A servo motor's shaft drives a hub on a 32 k6 x 58 mm end with a 10 x 8 x 45 key and an M12 centre thread, where a belt may pull 1,000 N at mid-length, with torque peaks of 26 N m at up to 3,000 rpm. Measured rearward from that end's shoulder, it carries a pressed seal sleeve of 35 mm bore to 15.5 mm, a 1.5 mm circlip, a bearing 35 mm in bore from 17 to 34 mm, a rotor of 38 mm bore from 64 to 122 mm whose core, from 68 to 118 mm, has a 6 x 6 x 50 key, and a bearing 25 mm in bore from 144 to 159 mm. At 172 mm an encoder's 1:10 taper, 10 mm at the mouth, is drawn 12 mm in by an M5 screw that reaches 27 mm deep.

The diameters fall from a 42 mm collar toward both ends, so every part slides on from its own side, and the bearings and the rotor stop at shoulders. The collar backs the front bearing on one face and the rotor on the other.

The belt's bending moment is 46 N m at the circlip's groove, 33 mm across, which gives 13 MPa. Plain C45 is ample, and the standard shaft end sets the size. It is turned from bar in two chuckings, the keyways are milled, and the seats are ground between centres so that they run true to each other. The tail has no 60 degree centre of its own, only the encoder's taper, so a 1:10 plug with a centre in its end is set in there for the grinding.

The rotor's seat is 38.05 mm for a press fit, with a keyway 3.5 mm deep. Behind it the neck drops to 31 mm and the tail to 22 mm. The encoder's taper is bored 15 mm deep, 3 mm more than its nose goes in, and the M5 thread runs on to 29.5 mm.

CAD program (build123d, mm):

```python
"""Shaft."""

import math
from build123d import *

TAP_DRILL = {2.5: 2.05, 4: 3.3, 5: 4.2, 6: 5, 8: 6.8, 12: 10.2, 20: 19, 36: 34.5}
PITCH = {2.5: 0.45, 4: 0.7, 5: 0.8, 6: 1, 8: 1.25, 12: 1.75, 20: 1, 36: 1.5}
TAP_LEAD = 2  # pitches at a tap's tip that cut no full thread
FRONT_BEARING, REAR_BEARING = (35, 72, 17), (25, 52, 15)
FRONT_BEARING_Z, REAR_BEARING_Z = -17, -144  # the faces toward the drive end
BEARING_GRIP = 0.01
CLIP_GROOVE = 33
CLIP_SLOT = 1.6
PRESS = 0.05
SHAFT_D, SHAFT_L, SHAFT_BLEND = 32, 58, 0.6
KEY_W, KEY_H, KEY_L, KEY_DEPTH, KEY_Z = 10, 8, 45, 5, 31
KEY_GRIP = 0.03  # keyways P9
CENTRE_M, CENTRE_DEPTH, CENTRE_MOUTH, CENTRE_BORE, CENTRE_BORE_L = 12, 28, 17, 13, 9.5
SHOULDER_D, SEAT_D, NECK_D, TAIL_D, TAIL_Z = 42, 38, 31, 22, -172
ROTOR_KEY, ROTOR_KEY_DEPTH = 6, 3.5  # a square key as long as the core clocks and drives the rotor's packets
TAPER_D, TAPER_L, TAPER_BORE_L = 10, 7.5, 15  # seat for a taper-shaft encoder 9.25, 1:10: mouth, depth of the gauge circle and whole depth
TAPER_THREAD = 22
SHEET_T, SHEETS, CORE_Z = 0.5, 100, -68
CORE_L = SHEET_T * SHEETS
BALANCE_T = 4
ENCODER_M = 5
CORE_END = CORE_Z - CORE_L
RETAINER_Z = FRONT_BEARING_Z - FRONT_BEARING[2]
SEAT_Z, SEAT_END = CORE_Z + BALANCE_T, CORE_END - BALANCE_T - 2
CORE_MIDDLE = CORE_Z - CORE_L / 2


def slope(degrees):
    return math.tan(math.radians(degrees))


def level(y):
    """A level plane at height y, facing up, whose second coordinate is -z."""
    return Plane((0, y, 0), (1, 0, 0), (0, 1, 0))


def half_section(profile, plane=Plane.XZ):
    """A closed profile to revolve. A third number at a corner rounds it."""
    with BuildSketch(plane) as section:
        Polygon(*[point[:2] for point in profile], align=None)
        for r, z, *radius in profile:
            if radius:
                fillet(section.vertices().sort_by_distance((r, z, 0))[0], radius[0])
    return section.sketch


def inside_of(profile, z):
    """What the lathe takes out inside a profile that starts at the free end; z lies clear beyond that end."""
    return half_section([(profile[0][0], z), *profile, (0, profile[-1][1]), (0, z)])


def tap_depths(size, thread):
    """How deep the tap's tip runs and how deep the drill goes for so much full thread."""
    tip = thread + TAP_LEAD * PITCH[size]
    return tip, tip + 1.6 * PITCH[size]


def tapped(size, thread):
    """A blind tapped hole along -Z: the tap's way at the major diameter, then the tap drill with its point."""
    core, (tip, deep) = TAP_DRILL[size] / 2, tap_depths(size, thread)
    with BuildPart() as hole:
        revolve(half_section([(0, 1), (size / 2, 1), (size / 2, -tip), (core, -tip), (core, -deep), (0, -deep - core * slope(20))]), Axis.Z)
    return hole.part


def groove_section(floor, z0, z1):
    return half_section([(floor, z0), (floor + 3, z0), (floor + 3, z1), (floor, z1)])


JOURNAL_R, REAR_JOURNAL_R = (FRONT_BEARING[0] + BEARING_GRIP) / 2, (REAR_BEARING[0] + BEARING_GRIP) / 2
END_R, SEAT_R = (SHAFT_D + BEARING_GRIP) / 2, (SEAT_D + PRESS) / 2
JOURNAL_END = REAR_BEARING_Z - REAR_BEARING[2] - 1
CLIP_Z = FRONT_BEARING_Z
ENCODER_THREAD = TAPER_L + TAPER_THREAD


def drive_end_profile(stock=0.0):
    """From the tip to the rotor's shoulder; stock stays on the faces that are ground."""
    return [(END_R - 1.2, SHAFT_L), (END_R + stock, SHAFT_L - 1.2 - stock), (END_R + stock, 0, SHAFT_BLEND), (JOURNAL_R - 0.5, 0), (JOURNAL_R + stock, -0.5 - stock),
            (JOURNAL_R + stock, RETAINER_Z), (SHOULDER_D / 2 - 0.5, RETAINER_Z), (SHOULDER_D / 2, RETAINER_Z - 0.5), (SHOULDER_D / 2, SEAT_Z)]


def rear_end_profile(stock=0.0):
    """From the encoder's end to the rotor's shoulder."""
    return [(TAIL_D / 2 - 0.5, TAIL_Z), (TAIL_D / 2, TAIL_Z + 0.5), (TAIL_D / 2, JOURNAL_END), (REAR_JOURNAL_R - 0.6, JOURNAL_END), (REAR_JOURNAL_R + stock, JOURNAL_END + 0.6 + stock),
            (REAR_JOURNAL_R + stock, REAR_BEARING_Z), (NECK_D / 2 - 0.5, REAR_BEARING_Z), (NECK_D / 2, REAR_BEARING_Z + 0.5), (NECK_D / 2, SEAT_END),
            (SEAT_R - 0.8, SEAT_END), (SEAT_R + stock, SEAT_END + 0.8 + stock), (SEAT_R + stock, SEAT_Z)]


TAPER_PROFILE = [(TAPER_D / 2, TAIL_Z), (TAPER_D / 2 - TAPER_BORE_L / 20, TAIL_Z + TAPER_BORE_L)]

with BuildPart() as shaft:
    revolve(half_section([(0, SHAFT_L), *drive_end_profile(), *rear_end_profile()[::-1], (0, TAIL_Z)]), Axis.Z)
    revolve(groove_section(CLIP_GROOVE / 2, CLIP_Z, CLIP_Z + CLIP_SLOT), Axis.Z, mode=Mode.SUBTRACT)
    with Locations((0, 0, SHAFT_L)):
        add(tapped(CENTRE_M, CENTRE_DEPTH), mode=Mode.SUBTRACT)
        Hole(CENTRE_BORE / 2, CENTRE_BORE_L)
        Cone(CENTRE_M / 2, CENTRE_MOUTH / 2, (CENTRE_MOUTH - CENTRE_M) / 2 / slope(30), align=(Align.CENTER, Align.CENTER, Align.MAX), mode=Mode.SUBTRACT)
    with Locations(Location((0, 0, TAIL_Z), (180, 0, 0))):
        add(tapped(ENCODER_M, ENCODER_THREAD), mode=Mode.SUBTRACT)
    revolve(inside_of(TAPER_PROFILE, TAIL_Z - 1), Axis.Z, mode=Mode.SUBTRACT)
    with BuildSketch(level(SHAFT_D / 2 - KEY_DEPTH)):
        with Locations((0, -KEY_Z)):
            SlotOverall(KEY_L, KEY_W - KEY_GRIP, rotation=90)
    extrude(amount=KEY_H, mode=Mode.SUBTRACT)
    with BuildSketch(level(SEAT_D / 2 - ROTOR_KEY_DEPTH)):
        with Locations((0, -CORE_MIDDLE)):
            SlotOverall(CORE_L, ROTOR_KEY - KEY_GRIP, rotation=90)
    extrude(amount=KEY_H, mode=Mode.SUBTRACT)

result = shaft.part
```
